- Carries the rear end of an air cylinder under a gripper beam. The cylinder opens and shuts a rack of fingers up to 1,000 times an hour.
- Datum: the cylinder's centre, on the plane of the beam's outer face. x runs along the beam, y up.
- The beam spans y = 50 to 130 and has 8 mm T-slots at y = 70 and y = 110.
- The cylinder's clevis bracket lies under the beam, its back on the datum plane. It has a 95 mm square foot with four plain holes for M10 on a 72 mm square. Its screws can only go in from the clevis side, and M10 x 25 leaves 15 mm beyond the foot.
- A cross beam's side stands at x = 51, from y = 50 down.
- The cylinder pushes outward, away from the beam, with up to 3,010 N.
- 300 a year.

A flat plate on the beam's outer face does the job: the clevis bolts to its back, below the beam. It is cut by laser from 15 mm 6061-T6, then drilled, tapped and anodised.

- Thickness follows from two things. It uses the full 15 mm of M10 thread, and it resists bending at the lower beam screws: 3,010 N x 70 mm / (58 x 15² / 6) = 97 MPa, where the two holes leave 58 mm of width.
- The lower part is a 130 mm disc round the four M10 threads. One side is cut flat at x = 49, 2 mm clear of the cross beam.
- A 76 mm tab rises to 2 mm below the beam's top and takes four M8 screws, two in each slot, so the plate can't tilt. Its necks have a 12 mm radius.

The part in FreeCAD (millimetres):

```python
"""Cylinder hanger."""

import math
import FreeCAD as App
import Part
from FreeCAD import Vector


def grid(xs, ys):
    return [(x, y) for x in xs for y in ys]


CLEAR = {3: 3.4, 4: 4.5, 5: 5.5, 6: 6.6, 8: 9, 10: 11, 12: 13.5, 16: 17.5, 20: 22}
GRIPPER_PLATE = (300, 340, 15)
BEAM = (40, 80)
CROSS_BEAM = (80, 80)
CROSS_BEAM_X = 200
SLOT_PITCH = 40
BEAM_Z = -GRIPPER_PLATE[2] - BEAM[1] / 2
SLOTS = (-SLOT_PITCH / 2, SLOT_PITCH / 2)
CYLINDER_X = 109
CYLINDER_Z = -145
CYLINDER_SCREWS = 72
HANGER, HANGER_THICK, HANGER_TAB, HANGER_NECK = 130, 15, 76, 12
HANGER_FLAT = CROSS_BEAM_X - CROSS_BEAM[0] / 2 - CYLINDER_X - 2  # clears the cross beam
HANGER_SCREWS = grid(SLOTS, [BEAM_Z + slot - CYLINDER_Z for slot in SLOTS])
HANGER_OUTLINE = [(0, 0, HANGER / 2), (HANGER_TAB / 2 + HANGER_NECK, 66, -HANGER_NECK), *[(way * (HANGER_TAB / 2 - 18), HANGER_SCREWS[1][1], 18) for way in (1, -1)], (-HANGER_TAB / 2 - HANGER_NECK, 66, -HANGER_NECK)]
CLEVIS_SCREWS = grid(*[(-CYLINDER_SCREWS / 2, CYLINDER_SCREWS / 2)] * 2)
HANGER_HOLES = [
    (HANGER_SCREWS, CLEAR[8]),  # beam screws
    (CLEVIS_SCREWS, 10),  # clevis screws, tapped
]


def outline(circles):
    """The face inside a line drawn taut round circles (x, y, radius), anticlockwise; a negative radius is a hollow."""
    circles = [(Vector(x, y, 0), r) for x, y, r in circles]
    runs, edges = [], []
    for (a, ra), (b, rb) in zip(circles, circles[1:] + circles[:1]):
        way = math.atan2(b.y - a.y, b.x - a.x) - math.asin((rb - ra) / (b - a).Length)
        left = Vector(-math.sin(way), math.cos(way), 0)
        runs.append((a - left * ra, b - left * rb, way))
    for (start, end, way), following, (centre, r) in zip(runs, runs[1:] + runs[:1], circles[1:] + circles[:1]):
        edges.append(Part.LineSegment(start, end).toShape())
        # the line turns left round a circle and right round a hollow
        if r > 0:
            turn = (following[2] - way) % (2 * math.pi)
        else:
            turn = -((way - following[2]) % (2 * math.pi))
        halfway = way + turn / 2
        middle = centre - Vector(-math.sin(halfway), math.cos(halfway), 0) * r
        edges.append(Part.Arc(end, middle, following[0]).toShape())
    return Part.Face(Part.Wire(edges))


def hanger_blank():
    blank = outline(HANGER_OUTLINE).extrude(Vector(0, 0, HANGER_THICK))
    beyond = Part.makeBox(HANGER, 2 * HANGER, HANGER_THICK + 2, Vector(HANGER_FLAT, -HANGER, -1))
    return blank.cut(beyond)


tools = [
    Part.makeCylinder(d / 2, HANGER_THICK + 2, Vector(x, y, -1))
    for spots, d in HANGER_HOLES
    for x, y in spots
]
hanger = hanger_blank().cut(tools)

result = hanger
Part.show(result)
```
